We need the horizontal member at mid-height of each side wall of a palletizer's tower. It spans two 120 mm square posts whose facing sides are 1,560 mm apart, and lies flush with their outer faces.

Two 1.5 mm wall panels meet on its centreline. Their M6 screws sit 15 mm above and 15 mm below that line, at 80, 780 and 1,480 mm from the front post. The panels go on after the welding, from outside, and come off for service.

Two 40 mm square braces land on the top face, centred 580 and 980 mm from the front post. When the row pusher jams, one presses down and the other pulls up, each with about 570 N.

The hall is wet and hosed daily. Two per machine, 24 a year.

Two panel edges and two screw rows 30 mm apart need a broad flat face, and the braces need a seat wider than 40 mm. Square tube 60 x 60 x 3 in stainless 304 gives both. It is sawn to 1,560 mm and welded between the posts, which also close its ends.

The brace forces form a couple. The girt's bending moment is 570 x 400 / 1,560 x 580 = 85 N m. On a section modulus of about 12,000 mm³ that is 7 MPa, so the face width sets the size and not the strength.

Nobody can reach a nut inside the tube, and 3 mm of wall is thin for an M6 thread that is used again and again. So the outer wall has six 9 mm holes for blind rivet nuts. They leave 10.5 mm of metal to the tube's edge. The other three walls stay whole.

The part in CadQuery (millimetres):

```python
"""Seam girt, drawn upright: Z runs along it from the front post, +X points out of the tower, and Y lies across its height."""

import cadquery as cq

SIDES = (-1, 1)
POST_SIZE = 120
GIRT_SIZE, GIRT_WALL, GIRT_CORNER = 60, 3, 4.5

DEPTH = 1800
SIDE_GIRT_L = DEPTH - 2 * POST_SIZE
PANEL_EDGE = 15
PANEL_SCREW_Y = (-700, 0, 700)
RIVET_NUT_D = 9
holes = [(s * PANEL_EDGE, SIDE_GIRT_L / 2 + y) for y in PANEL_SCREW_Y for s in SIDES]


def rounded_bar(size, corner):
    return (
        cq.Workplane("XY")
        .rect(size, size)
        .extrude(SIDE_GIRT_L)
        .edges("|Z")
        .fillet(corner)
    )


part = rounded_bar(GIRT_SIZE, GIRT_CORNER).cut(
    rounded_bar(GIRT_SIZE - 2 * GIRT_WALL, GIRT_CORNER - GIRT_WALL)
)
rivet_nut_holes = (
    cq.Workplane("YZ")
    .pushPoints(holes)
    .circle(RIVET_NUT_D / 2)
    .extrude(GIRT_SIZE)
)

result = part.cut(rivet_nut_holes)
```
